An operator panel on a truck's tower has a folded hood, open at both ends. You are designing the plate that closes its far end, which also carries a lamp stalk and a card holder.

Take x forward from the tower's front face and z up from the panel's underside. The hood's outside passes (0.5, 0), (116, 0), (89.7, 231) and (0.5, 203), with R10 at both front corners.

- Two M4 screws fix the plate to a block inside: x = 6, z = 30 and 170.
- Card holder, M3 screws from outside: x = 38, z = 25 and 125.
- Snap-in grommets: for a 14 hole at (83, 25) and a 12 hole at (43, 185).
- A 12 mm stalk stands out at (83, 50), and its stay at x = 83, z = 155 to 195.

A knock of 100 N on the lamp, at z = 291, must do no harm. Indoors; 300 a year.

Stalk and stay are welded on, so the plate is steel: 3 mm DC01, laser-cut to the hood's outline and welded to its end.

The knock decides where the strain goes. 100 N at z = 291 turns about the stalk's weld at z = 50, and the stay, 125 mm above that, presses on the plate with 100 x 241 / 125 = 193 N. It does so over 40 mm of height, close to the hood's front, which backs the plate.

The thickness also lets the card holder's M3 screws be tapped straight into the sheet, with six turns of thread, so no nuts are needed behind a panel full of switches. The two M4 fixings have plain 4.5 holes. The grommet holes are cut to 14 and 12.

Threads are masked when the welded panel is powder coated.

CAD program (OpenSCAD, mm):

```openscad
// Far panel side, sketched in the truck's x and z: the tower's front face is at x = 302, the panel's underside at z = 1225.
//
// The sketch lies on the plate's outer face; the extrusion runs inward, towards the hood.

$fn = 96;

CLEAR_4 = 4.5;  // clearance hole for M4, ISO 273
SHEET = 3;
MEDIUM = 10;
TOWER_X = [222, 302];
PANEL_Z = 1225;
PANEL_TOP = 1456;
PANEL_LEAN = 6.5;
PANEL_REAR_TOP = 1428;
PANEL_FOOT_X = 418;
PANEL_SCREW_Z = [1255, 1395];
HOLDER_SCREWS = [[340, 1250], [340, 1350]];
PANEL_LEAD = [385, 1250];
LAMP_LEAD = [345, 1410];
CORNER_R = 10;
eps = 0.01;

module holes(d, places)
    for (p = places)
        translate([p[0], p[1], -eps])
            cylinder(d = d, h = SHEET + 2 * eps);

module panel_line() {
    brow = PANEL_FOOT_X - (PANEL_TOP - PANEL_Z) * tan(PANEL_LEAN);
    polygon([
        [TOWER_X[1] + 0.5, PANEL_Z],
        [PANEL_FOOT_X, PANEL_Z],
        [brow, PANEL_TOP],
        [TOWER_X[1] + 0.5, PANEL_REAR_TOP]
    ]);
}

// Round at the front, sharp along the tower
module panel_outline()
    hull() {
        offset(r = CORNER_R) offset(delta = -CORNER_R) panel_line();
        intersection() {
            panel_line();
            translate([TOWER_X[1], PANEL_Z - 1])
                square([1, PANEL_TOP - PANEL_Z + 2]);
        }
    }

difference() {
    linear_extrude(height = SHEET) panel_outline();
    holes(CLEAR_4, [for (z = PANEL_SCREW_Z) [TOWER_X[1] + MEDIUM / 2 + 1, z]]);
    holes(3, HOLDER_SCREWS);
    holes(14, [PANEL_LEAD]);
    holes(12, [LAMP_LEAD]);
}
```
